This cover mounts a small servo and carries the upper ends of its gear axles. Millimetres, z from the servo's base, x toward the output, origin mid-case.

- Sits on the 20 × 8.2 case at z 15.2, also the mounting plane; 1.7 screws, 24.2 apart. The case has lips 0.5 high, 0.32 in, along the middle 11.4 of each long side and 4 of each end.
- Case holes: 0.88 round at (9, −3.1); 0.88 × 1.06 slot at (−9, 3.1); 2.6 deep.
- Output at x 5.8: wheel 6.8 across to z 21.35, shoulder to 21.9, journal 3.95 to 23.0. Its 188.6° notch, centred on +x at neutral, floor z 19.55, must stop it 75° each way.
- Pins: 1.0 at (1.3, 0), top z 22.7, gear 6.8 across to 16.95, 3.4 to 21.35; 0.8 at (−2.84, −0.73), top 15.85, gear to 14.5.
- Case screws: 1.0, tips at z 17.2, at (−9.05, −3.15), (9.05, 3.15).
- Loads: 20 N on the larger pin; 83 mN m at the stop.
- Humid rooms; 200,000 a year.

The bearings here must line up with those in the case, so alignment comes first. Two 0.9 mm dowels, 1.8 mm long, enter the case before the pins reach their sockets, which overlap them by only 1.25 mm.

It is one PA6 moulding. The turret is 8.1 mm outside and 7 inside, which clears the wheel by 0.11 mm and leaves 0.55 mm of wall. A collar thickens the roof to 1 mm, where the journal runs in a 3.98 mm hole.

The sockets hang down to 0.1 mm above their gears and so limit the gears' lift. The smaller pin's socket is 4.6 mm long, so two 0.6 mm webs brace it to the walls.

The stop is a block 38.6° wide: the notch's 188.6° less 150° of travel. The ears are 0.8 mm thick with half-round ends, and coves where they meet the body. The case screws form their own thread in 0.8 mm pilots.

CAD program (build123d, mm):

```python
"""Top cover."""

import math
from collections import namedtuple
from build123d import *

CASE_L, CASE_W, CASE_H = 20, 8.2, 19.8
TOP_SEAM = 15.2
CORNER_R, EDGE_R, SEAM_BREAK = 0.5, 0.15, 0.08
DRAFT = 0.5
TOP_SLOPE_L, TOP_SLOPE_H = 4.1, 2
EAR_SPAN, EAR_T = 28.3, 0.8
EAR_PITCH, EAR_HOLE = 24.2, 2  # clearance for 1.7 mounting screws
EAR_COVE = 0.3
WALL = 0.6
GEAR_ROOM_W = 7.1
ROOM_R, POST_R = 0.3, 3.45  # inside corners: plain, and round the screws and dowels
LIP_T, LIP_H, LIP_PLAY = 0.28, 0.5, 0.06  # lapped seams, with their play a side
LIP_END_X, LIP_END_Y, LIP_END_PLAY = 5.7, 2, 0.15  # the lips stop short of the screws and the dowels
DOWEL_X, DOWEL_Y, DOWEL_D, DOWEL_L = 9, 3.1, 0.9, 1.8  # two dowels of the top cover line its bearings up with the case's
DOWEL_NOSE = 0.5
WEB_T = 0.6
LEAD_IN, AXLE_LEAD, BORE_LEAD = 0.1, 0.15, 0.2  # chamfers; those of an axle and its hole add up to 0.25 or more
END_PLAY = 0.15
OUT_X = 5.8
CENTRES_A = 4.5  # output to pin A
CENTRES_B, ANGLE_B = 4.2, 10  # pin A to pin B, which lies toward -y
OUTPUT = Vector(OUT_X, 0)
PIN_A = OUTPUT - Vector(CENTRES_A, 0)
PIN_B = PIN_A - Vector(CENTRES_B, 0).rotate(Axis.Z, ANGLE_B)
TURRET_D, LOBE_D, TURRET_TOP, LEDGE_TOP = 8.1, 4.9, 22.6, 21.3
COLLAR_D, COLLAR_H = 6.2, 0.4
BOSS_D, BOSS_H = 1.9, 0.5
PAD_AT, PAD_H = (-2.4, 1), 0.1
FLANK_STEP = 0.01  # flanks and blend start just inside the round walls
TURRET_BORE, LOBE_BORE = 7, 3.7
CEILING = TURRET_TOP - WALL
STOP_ANGLE, STOP_R, STOP_H = 75, 2.2, 2.2  # hard stop, each way from neutral; it bears 28 MPa at 83 mN m
Stage = namedtuple("Stage", "module pinion wheel angle shift pinion_addendum wheel_addendum backlash")
STAGES = [
    Stage(0.15, 8, 33, 20, 0.75, 0.75, 1.3, 0.02),  # motor to gear 1
    Stage(0.2, 9, 33, 22.5, 0.35, 0.95, 1.05, 0.02),  # gear 1 to gear 2
    Stage(0.2, 13, 32, 22.5, 0.2, 1.05, 0.95, 0.02),  # gear 2 to gear 3
    Stage(0.3, 9, 21, 25, 0.2, 1, 1, 0.015),  # gear 3 to gear 4
    Stage(0.3, 9, 21, 25, 0.2, 1, 1, 0.015),  # gear 4 to the output
]
GEAR_FLOAT = 0.1
Widths = namedtuple("Widths", "wheel pinion hub", defaults=[0])
GEAR_1 = Widths(0.8, 1.1, 0.3)
GEAR_2 = Widths(0.8, 1.9)
GEAR_4 = Widths(2, 4.4)
GEAR_1_Z, GEAR_2_Z = 12.3, 12.25  # they stand on bosses in the case
GEAR_1_TOP = GEAR_1_Z + sum(GEAR_1)  # gear 1 lies with its pinion down
GEAR_4_Z = GEAR_2_Z + sum(GEAR_2)
JOURNAL_D = 3.95
JOURNAL_PLAY = 0.03
NOTCH_SPAN = 11 * 360 / STAGES[4].wheel  # eleven teeth that never mesh are cut down for the stop
Pin = namedtuple("Pin", "at d length foot socket_d")
GEAR_PIN_A = Pin(PIN_A, 1, 13, 9.7, 2.6)
GEAR_PIN_B = Pin(PIN_B, 0.8, 4.5, 11.35, 2)
PIN_PLAY = 0.01
SOCKET_A_Z, SOCKET_B_Z = GEAR_4_Z + sum(GEAR_4) + GEAR_FLOAT, GEAR_1_TOP + GEAR_FLOAT  # mouths of the cover's sockets
PIN_END_PLAY, SOCKET_SKIN, SOCKET_CORE = 0.1, 0.3, 0.5  # a socket ends just over its pin; the tall one of pin B is cored on up to its boss
SCREW_X = 9.05
SCREW_Y = 3.15
SCREW_PILOT = 0.8
SCREW_TIP_ROOM = 0.5
Screw = namedtuple("Screw", "side seat length")
FRONT_SCREW = Screw(-1, 0.7, 16.5)
REAR_SCREW = Screw(1, 3.2, 14)
SCREWS = [FRONT_SCREW, REAR_SCREW]
UP = (Align.CENTER, Align.CENTER, Align.MIN)
DOWN = (Align.CENTER, Align.CENTER, Align.MAX)


def level(z):
    return Plane.XY.offset(z)


def polar(r, degrees):
    return Vector(r, 0).rotate(Axis.Z, degrees)


def screw_place(screw):
    return Vector(screw.side * SCREW_X, screw.side * SCREW_Y)


def dowel_place(side):
    return (side * DOWEL_X, -side * DOWEL_Y)


def gear_room_outline():
    """The room for the gears; all four corners are filled, for the screws and the dowels."""
    with BuildSketch() as room:
        RectangleRounded(CASE_L - 2 * WALL, GEAR_ROOM_W, POST_R)
    return room.sketch


def lap_outline(seam, play=0.0, end_play=0.0):
    """The outside of a seam's lips (two L-shaped ones below, four straight ones above), or with play, of the rebate that takes them."""
    inset = WALL - LIP_T - play
    corner = Pos(LIP_END_X + end_play + CASE_W / 2, end_play + CASE_W / 2 + (LIP_END_Y if seam == TOP_SEAM else -LIP_END_Y))
    turns = [(0, 0, 0), (0, 0, 180)] + [(180, 0, 0), (0, 180, 0)] * (seam == TOP_SEAM)
    with BuildSketch() as lap:
        RectangleRounded(CASE_L - 2 * inset, CASE_W - 2 * inset, ROOM_R)
        with Locations([(Rot(*turn) * corner).position for turn in turns]):
            Rectangle(CASE_W, CASE_W, mode=Mode.SUBTRACT)
    return lap.sketch


def relieved_boss(at, d, wheel_at, wheel_room):
    """A round boss, cut back for the wheel on the next axis."""
    with BuildSketch() as boss:
        with Locations(at):
            Circle(d / 2)
        with Locations(wheel_at):
            Circle(wheel_room / 2, mode=Mode.SUBTRACT)
    return boss.sketch


def sector(inner, outer, middle, span):
    a, b = middle - span / 2, middle + span / 2
    with BuildSketch() as ring:
        with BuildLine():
            ThreePointArc(polar(outer, a), polar(outer, middle), polar(outer, b))
            Line(polar(outer, b), polar(inner, b))
            ThreePointArc(polar(inner, b), polar(inner, middle), polar(inner, a))
            Line(polar(inner, a), polar(outer, a))
        make_face()
    return ring.sketch


def chamfered_hole(d, depth, lead_in=LEAD_IN):
    """A hole from z = 0 upward with a chamfered mouth, to be subtracted."""
    with BuildPart() as hole:
        with BuildSketch(Plane.XZ):
            Polygon((0, 0), (d / 2 + lead_in, 0), (d / 2, lead_in), (d / 2, depth), (0, depth), align=None)
        revolve(axis=Axis.Z)
    return hole.part


def slope_wedge(side, length, height, z, inset=0.0):
    """What a sloping end takes off the case: side -1 at the top of the motor end, +1 under the output end."""
    drop = side * inset * math.hypot(length, height) / length
    start = Vector(side * (CASE_L / 2 - length), z + drop)
    way = Vector(side * length, side * height)
    a, b = start - way / 2, start + way * 1.2
    with BuildPart() as wedge:
        with BuildSketch(Plane.XZ):
            Polygon(a, (b.X, a.Y), b, align=None)
        extrude(amount=CASE_W, both=True)
    return wedge.part


with BuildPart() as ears:
    with BuildSketch(level(TOP_SEAM)):
        SlotOverall(EAR_SPAN, CASE_W)
    extrude(amount=EAR_T, taper=DRAFT)
    fillet(ears.edges().group_by(Axis.Z)[-1], EDGE_R)
    with Locations(level(TOP_SEAM + EAR_T)), GridLocations(EAR_PITCH, 0, 2, 1):
        CounterSinkHole(EAR_HOLE / 2, EAR_HOLE / 2 + SEAM_BREAK, counter_sink_angle=90)

with BuildPart() as coves:
    with BuildSketch(Plane.XZ):
        with Locations((0, TOP_SEAM + EAR_T)):
            Rectangle(CASE_L + 2 * EAR_COVE - EDGE_R, EAR_COVE, align=(Align.CENTER, Align.MIN))
        with Locations((0, TOP_SEAM + EAR_T + EAR_COVE)), GridLocations(CASE_L + 2 * EAR_COVE - EDGE_R, 0, 2, 1):
            Circle(EAR_COVE, mode=Mode.SUBTRACT)
    extrude(amount=CASE_W / 2 - CORNER_R, both=True)

with BuildPart() as turret:
    with BuildSketch(level(CASE_H - WALL)):
        with Locations(OUTPUT):
            Circle(TURRET_D / 2)
        with Locations(PIN_A):
            Circle(LOBE_D / 2)
    extrude(amount=TURRET_TOP - CASE_H + WALL)
    fillet([e for e in turret.edges().filter_by(Axis.Z) if abs(e.center().Y) > LOBE_D / 4], CORNER_R)
    fillet(turret.edges().group_by(Axis.Z)[-1], EDGE_R)
    # Straight flanks between turret and lobe, up to the ledge
    flank = 90 + math.degrees(math.asin((TURRET_D - LOBE_D) / 2 / CENTRES_A))
    big, small = TURRET_D / 2 - FLANK_STEP, LOBE_D / 2 - FLANK_STEP
    with BuildSketch(level(CASE_H - WALL)):
        Polygon(OUTPUT + polar(big, flank), PIN_A + polar(small, flank), PIN_A + polar(small, -flank), OUTPUT + polar(big, -flank), align=None)
    extrude(amount=LEDGE_TOP - CASE_H + WALL)

with BuildPart() as blend:  # between the deck and the foot of turret, flanks and lobe; it runs out at the deck's edges
    with Locations((0, 0, CASE_H)):
        Box(EAR_SPAN, 2 * CASE_W, EDGE_R, align=DOWN)
    with BuildSketch(level(CASE_H)):
        with BuildLine():
            ThreePointArc(OUTPUT + polar(big, -flank), OUTPUT + polar(big, 0), OUTPUT + polar(big, flank))
            Line(OUTPUT + polar(big, flank), PIN_A + polar(small, flank))
            ThreePointArc(PIN_A + polar(small, flank), PIN_A + polar(small, 180), PIN_A + polar(small, -flank))
            Line(PIN_A + polar(small, -flank), OUTPUT + polar(big, -flank))
        make_face()
    extrude(amount=WALL)
    fillet(blend.edges(Select.LAST).group_by(Axis.Z)[0], EDGE_R)
    with Locations((0, 0, CASE_H)):
        Box(CASE_L - 3 * EDGE_R, CASE_W - 3 * EDGE_R, EDGE_R, align=UP, mode=Mode.INTERSECT)

with BuildPart() as room:
    with BuildSketch(level(TOP_SEAM)):
        add(gear_room_outline())
    extrude(amount=CASE_H - WALL - TOP_SEAM, taper=DRAFT)
    add(slope_wedge(-1, TOP_SLOPE_L, TOP_SLOPE_H, CASE_H, WALL), mode=Mode.SUBTRACT)
    with BuildSketch(level(CASE_H - WALL)):
        with Locations(OUTPUT):
            Circle(TURRET_BORE / 2)
        with Locations(PIN_A):
            Circle(LOBE_BORE / 2)
    extrude(amount=CEILING - CASE_H + WALL)
    fillet(room.edges().group_by(Axis.Z)[-1], EDGE_R)
    # The stop stands in the notch of the output gear
    with BuildSketch(level(CEILING - STOP_H)), Locations(OUTPUT):
        add(sector(STOP_R, TURRET_D / 2, 0, NOTCH_SPAN - 2 * STOP_ANGLE))
    extrude(amount=STOP_H, mode=Mode.SUBTRACT)
    # Two webs brace the socket of pin B against the walls
    for at, length, width in (((PIN_B.X, 0), WEB_T, CASE_W), (PIN_B - Vector(CASE_W / 2, 0), CASE_W, WEB_T)):
        with BuildSketch(level(CASE_H - WALL)), Locations(at):
            Rectangle(length, width)
        extrude(amount=TOP_SEAM + EAR_T - CASE_H + WALL, taper=DRAFT, mode=Mode.SUBTRACT)

with BuildPart() as cover:
    with BuildSketch(level(TOP_SEAM)):
        RectangleRounded(CASE_L, CASE_W, CORNER_R)
    extrude(amount=CASE_H - TOP_SEAM, taper=DRAFT)
    add(slope_wedge(-1, TOP_SLOPE_L, TOP_SLOPE_H, CASE_H), mode=Mode.SUBTRACT)
    fillet([e for e in cover.edges() if e.bounding_box().min.Z > TOP_SEAM + EAR_T], EDGE_R)
    add([ears.part, coves.part, turret.part])
    add(blend.part)
    # Collar, the bosses over both pins, and the pad beside them
    for at, z, d, h in ((OUTPUT, TURRET_TOP, COLLAR_D, COLLAR_H), (PIN_A, TURRET_TOP, BOSS_D, BOSS_H), (PIN_B, CASE_H, BOSS_D, BOSS_H)):
        with Locations(at + Vector(0, 0, z)):
            Cylinder(d / 2, h, align=UP)
        rims = cover.edges(Select.LAST).filter_by(GeomType.CIRCLE)
        fillet([e for e in rims if math.isclose(e.radius, d / 2)], EDGE_R)
    with Locations((*PAD_AT, CASE_H)):
        Cylinder(BOSS_D / 2, PAD_H, align=UP)
    add(room.part, mode=Mode.SUBTRACT)
    with BuildSketch(level(TOP_SEAM)):
        add(lap_outline(TOP_SEAM, LIP_PLAY, LIP_END_PLAY))
    extrude(amount=LIP_H + END_PLAY, mode=Mode.SUBTRACT)
    # The dowels enter the middle case before the pins reach their sockets
    with Locations([(*dowel_place(side), TOP_SEAM - DOWEL_L + DOWEL_NOSE) for side in (1, -1)]):
        Cylinder(DOWEL_D / 2, DOWEL_L - DOWEL_NOSE, align=UP)
        Cone(DOWEL_D / 2 - BORE_LEAD, DOWEL_D / 2, DOWEL_NOSE, align=DOWN)
    # The pins' sockets reach down to gear 4 and gear 1
    for pin, mouth, roof, wheel_at in ((GEAR_PIN_A, SOCKET_A_Z, TURRET_TOP, OUTPUT), (GEAR_PIN_B, SOCKET_B_Z, CASE_H, PIN_A)):
        with BuildSketch(level(roof - WALL)):
            add(relieved_boss(pin.at, pin.socket_d, wheel_at, TURRET_BORE))
        extrude(amount=mouth - roof + WALL, taper=DRAFT)
        with Locations((pin.at.X, pin.at.Y, mouth)):
            add(chamfered_hole(pin.d + PIN_PLAY, pin.foot + pin.length + PIN_END_PLAY - mouth, AXLE_LEAD), mode=Mode.SUBTRACT)
            Cylinder(SOCKET_CORE / 2, roof + BOSS_H - SOCKET_SKIN - mouth, align=UP, mode=Mode.SUBTRACT)
    # Output bearing and screw pilots
    with Locations((OUT_X, 0, CEILING)):
        add(chamfered_hole(JOURNAL_D + JOURNAL_PLAY, 2 * WALL, BORE_LEAD), mode=Mode.SUBTRACT)
    for screw in SCREWS:
        with Locations(screw_place(screw) + Vector(0, 0, TOP_SEAM)):
            add(chamfered_hole(SCREW_PILOT, screw.seat + screw.length + SCREW_TIP_ROOM - TOP_SEAM), mode=Mode.SUBTRACT)

result = cover.part
```
